On a laser welding head, the nozzle cone must be shifted sideways until it is centred on the beam, then clamped by hand. Design the nut that clamps it.

Datum: the underside of the head, downward positive. The head has an M36 × 1.5 thread, 9 mm deep. Above it lies the cone's flange, 33 mm in diameter, with its lower face 8 mm inside the head when its top is pressed against a shoulder, where it squeezes an O-ring. Below the flange the cone is 28 mm in diameter down to 21 mm under the head, and tapers from there. Side screws move the cone by up to 0.7 mm each way. The nut goes on over the cone from below.

Gas at 10 bar pushes the cone down with about 530 N. A thin sensor lead passes 30 mm from the axis. Spatter and warmth come from below. We make 200 a year.

The bore has to let the cone move: 28 mm plus 0.7 mm on each side is 29.4 mm. That still leaves a rim under the 33 mm flange, at least 0.5 mm wide between the chamfers with the cone fully to one side.

The M36 × 1.5 thread is 7 mm long, between four and five turns, ample for 530 N of gas force and the squeeze of a seal. A 33.8 mm neck below the thread gives the tool its run-out. The grip starts 1 mm under the head when the nut is tight, so the nut clamps the flange and never jams on the head.

The grip is 42 mm in diameter, wide enough for fingers, and stays well inside the sensor lead. Its lower end tapers to 32 mm, which keeps the head slim toward the work. Oily or gloved fingers would slip on a smooth grip, so the 12 mm of full diameter has a knurl of 1 mm pitch, rolled before anodising. The 42 mm is measured over the knurl, which the model leaves to a note. The nut is turned from 6061 tube and anodised; the hard surface suits a thread that is often undone.

The model, in build123d:

```python
"""Cone nut, as it sits when tight. The beam is the z axis, z points up, and the head's underside lies at z = -85."""

import math
from typing import NamedTuple
from build123d import *

FLAT = Plane.XY
CENTRE = (0, 0)
LEAD_IN = 0.5  # chamfer where a shape names none; the nut has 0.3


class Round(NamedTuple):
    """A turned shape along z from start; steps are (diameter, end), or (first diameter, last diameter, end) for a cone."""

    start: float
    outside: list
    inside: list = []
    edge: float = LEAD_IN

    @property
    def end(self):
        return self.outside[-1][-1]


HEAD_LOW = -85
CONE_TOP = -71
# The grip's full diameter is knurled at 1 mm pitch before anodising, to 42 over the knurl, which is not drawn
CONE_NUT = Round(-104, [(32, 42, -98), (42, HEAD_LOW - 1), (33.8, HEAD_LOW + 1), (36, CONE_TOP - 6)], [(29.4, CONE_TOP - 6)], 0.3)


def outline(corners, inset=0.0):
    """A closed wire through corners (u, v, radius), drawn in by inset."""
    points = [Vector(c[0], c[1]) for c in corners]
    hand = math.copysign(1, sum(a.cross(b).Z for a, b in zip(points, points[1:] + points[:1])))
    turns = []
    for k, (p, c) in enumerate(zip(points, corners)):
        a, b = (p - points[k - 1]).normalized(), (points[(k + 1) % len(points)] - p).normalized()
        angle = math.atan2(a.cross(b).Z, a.dot(b))
        p = p + Vector(-a.Y - b.Y, a.X + b.X) * (hand * inset / (1 + a.dot(b)))
        if len(c) > 2 and c[2]:
            r = max(c[2] - inset * hand * math.copysign(1, angle), 1)
            reach = r * math.tan(abs(angle) / 2)
            turns.append((p - a * reach, p + (b - a).normalized() * (r / math.cos(angle / 2) - r), p + b * reach))
        else:
            turns.append((p,))
    edges = []
    for here, after in zip(turns, turns[1:] + turns[:1]):
        if len(here) == 3:
            edges.append(Edge.make_three_point_arc(*here))
        if (after[0] - here[-1]).length > 1e-6:
            edges.append(Edge.make_line(here[-1], after[0]))
    return Wire(edges)


def spin(plane, centre, section, mode=Mode.ADD):
    """Revolves a half section (radius, level, corner radius) about the plane's normal through centre."""
    origin = plane.from_local_coords(centre)
    half = Plane(origin, x_dir=plane.x_dir, z_dir=-plane.y_dir) * Face(outline(section))
    return revolve(half, Axis(origin, plane.z_dir), mode=mode)


def staircase(start, steps):
    points = []
    for step in steps:
        points += [(step[0] / 2, start), (step[-2] / 2, step[-1])]
        start = step[-1]
    return [p for k, p in enumerate(points) if not k or p != points[k - 1]]


def broken(points, edge, hand, sharp=()):
    """The open line with a chamfer on each square corner that turns to the given hand, but for the sharp ones."""
    line = [points[0]]
    for before, p, after in zip(points, points[1:], points[2:]):
        a, b = Vector(p) - Vector(before), Vector(after) - Vector(p)
        size = min(edge, 0.4 * a.length, 0.4 * b.length)
        a, b = a.normalized(), b.normalized()
        line += [(p[0] - a.X * size, p[1] - a.Y * size), (p[0] + b.X * size, p[1] + b.Y * size)] if size > 0.1 and a.cross(b).Z * hand > 0.99 and p not in sharp else [p]
    return line + [points[-1]]


def contours(shape):
    """The outer and the inner line of a Round as (radius, z), with their lead-ins."""
    outer = broken([(0, shape.start), *staircase(shape.start, shape.outside), (0, shape.end)], shape.edge, 1)[1:-1]
    if not shape.inside:
        return outer, [(0, shape.start), (0, shape.end)]
    return outer, broken([(999, shape.start), *staircase(shape.start, shape.inside), (999, shape.end)], shape.edge, -1)[1:-1]


def turned(shape):
    outer, inner = contours(shape)
    return spin(FLAT, CENTRE, outer + inner[::-1])


with BuildPart() as part:
    turned(CONE_NUT)

result = part.part
```
